The clamp of a rotary axis needs a ring piston, driven by 5 bar air, that squeezes a pack of discs. Heights count from the cylinder's floor.

- The outer bore is 162 mm from 4.5 mm up, with a lead-in to 7 mm, and 164 mm below that. The inner guide is 79.9 mm across and 11 mm high.
- Air enters through a 5 mm hole in the outer wall, centred at 1.5 mm.
- The first disc lies at 22.6 mm and must be pressed between 116 and 132 mm diameter. It gives way by 1.0 mm.
- Fixed screw heads on a 152 mm circle reach down to 15.6 mm. Turning heads within 86 mm diameter reach down to 13 mm.
- Eight return springs, 8 mm across and 17.6 mm long at rest, hang on a 144 mm circle from a ring of 134 mm bore at 20.6 mm.

The disc side is oily, and seals must be replaceable. Net force is about 6.5 kN, to be tested. Make 600 a year.

Air acts on π/4 × (162² − 80²) = 15,600 mm², which gives 7.8 kN at 5 bar before springs and seals. The piston is turned from C45.

A raised nose, 116 to 132 mm across, presses only on the friction band. It stops 0.2 mm short of the first disc, so the stroke is 1.2 mm. The rim is 14 mm high, which leaves 0.4 mm under the fixed screw heads at full stroke.

At rest only a narrow land beside the inner bore touches the floor. The rest is relieved by 0.5 mm, and the outer corner is cut back opposite the air hole, so pressure reaches nearly the whole face at once.

Grooves 4 mm wide hold a 3 mm O-ring inside and outside, squeezed only 10 to 12% to keep friction low. Eight blind holes, 8.5 mm wide and 11 mm deep, guide the springs. Two M5 threads in the air side let a fitter pull the piston out for new seals.

The model, in FreeCAD:

```python
"""Piston at rest; the cylinder's floor, from which the brief counts heights, lies at z = -66."""

import FreeCAD as App
import Part
from FreeCAD import Vector
from math import cos, radians, sin

G18, G14 = 9.73, 13.16  # ISO 228 G1/8 and G1/4
PITCH = {5: 0.8, 6: 1, 8: 1.25, 10: 1.5, G18: 0.907, G14: 1.337}
CORE = {5: 4.2, 6: 5, 8: 6.8, 10: 8.5, G18: 8.8, G14: 11.8}
FLOOR = -66
PACK_FRONT = -34
PISTON_D = 162
HUB_TAP = 8
ROTORS = 10
DISC_T = 0.4
SPACER_T = 0.5
DISC_D = 132
DISC_BORE = 116
DISC_PITCH = DISC_T + SPACER_T
PISTON_GAP = 0.2
FIXED_Z = [PACK_FRONT - DISC_T - DISC_PITCH * i for i in range(ROTORS + 1)]
PACK_BACK = FIXED_Z[-1]
HUB_D = 80
PISTON_WEB = -56
PISTON_RIM = -52
GROOVE_W = 4
SLIDING_DEPTH = 2.65
OUTER_RING_Z = -57
INNER_RING_Z = -61
SPRINGS = 8
SPRING_D = 8
SPRING_Z = -63


def polar(r, angle):
    return r * cos(radians(angle)), r * sin(radians(angle))


def circle_of(d, count, start=0):
    return [polar(d / 2, start + 360 * i / count) for i in range(count)]


SPRING_SEATS = circle_of(144, SPRINGS, 11.25)
PULLER_HOLES = circle_of(124, 2)
UP, DOWN = Vector(0, 0, 1), Vector(0, 0, -1)


def section(*corners):
    """Half section of a turned piece; each corner is (diameter, z) or (diameter, z, chamfer)."""
    points = [Vector(c[0] / 2, 0, c[1]) for c in corners]
    outline = []
    for i, corner in enumerate(corners):
        p = points[i]
        if len(corner) == 3:
            for q in (points[i - 1], points[(i + 1) % len(points)]):
                outline.append(p + (q - p).normalize() * corner[2])
        else:
            outline.append(p)
    return Part.Face(Part.makePolygon(outline + [outline[0]]))


def groove(d, root, start, end):
    return (d, start), (root, start), (root, end), (d, end)


def at(points, z=0):
    return [Vector(x, y, z) for x, y in points]


def drill(shape, places, d, depth, direction=DOWN):
    for place in places:
        shape = shape.cut(Part.makeCylinder(d / 2, depth, place, direction))
    return shape


def core_depth(d, depth):
    return depth + 3 * PITCH[d]


def tap(shape, places, d, depth, direction=DOWN):
    shape = drill(shape, places, d, depth, direction)
    return drill(shape, places, CORE[d], core_depth(d, depth), direction)


d, half, nose, heel = PISTON_D - 0.1, GROOVE_W / 2, PACK_BACK - PISTON_GAP, PISTON_D - 7
profile = section((HUB_D, FLOOR, 0.5), (HUB_D + 8, FLOOR), (HUB_D + 8, FLOOR + 0.5), (heel, FLOOR + 0.5), (heel, FLOOR + 4), (d, FLOOR + 4, 0.5),
                  *groove(d, PISTON_D - 2 * SLIDING_DEPTH, OUTER_RING_Z - half, OUTER_RING_Z + half), (d, PISTON_RIM, 0.5), (DISC_D, PISTON_RIM),
                  (DISC_D, nose), (DISC_BORE, nose), (DISC_BORE, PISTON_WEB), (HUB_D, PISTON_WEB, 0.5),
                  *groove(HUB_D, HUB_D + 2 * SLIDING_DEPTH, INNER_RING_Z + half, INNER_RING_Z - half))
piston = profile.revolve(Vector(0, 0, 0), Vector(0, 0, 1), 360)
piston = drill(piston, at(SPRING_SEATS, PISTON_RIM), SPRING_D + 0.5, PISTON_RIM - SPRING_Z)
piston = tap(piston, at(PULLER_HOLES, FLOOR), 5, HUB_TAP, UP)

result = piston
Part.show(result)
```
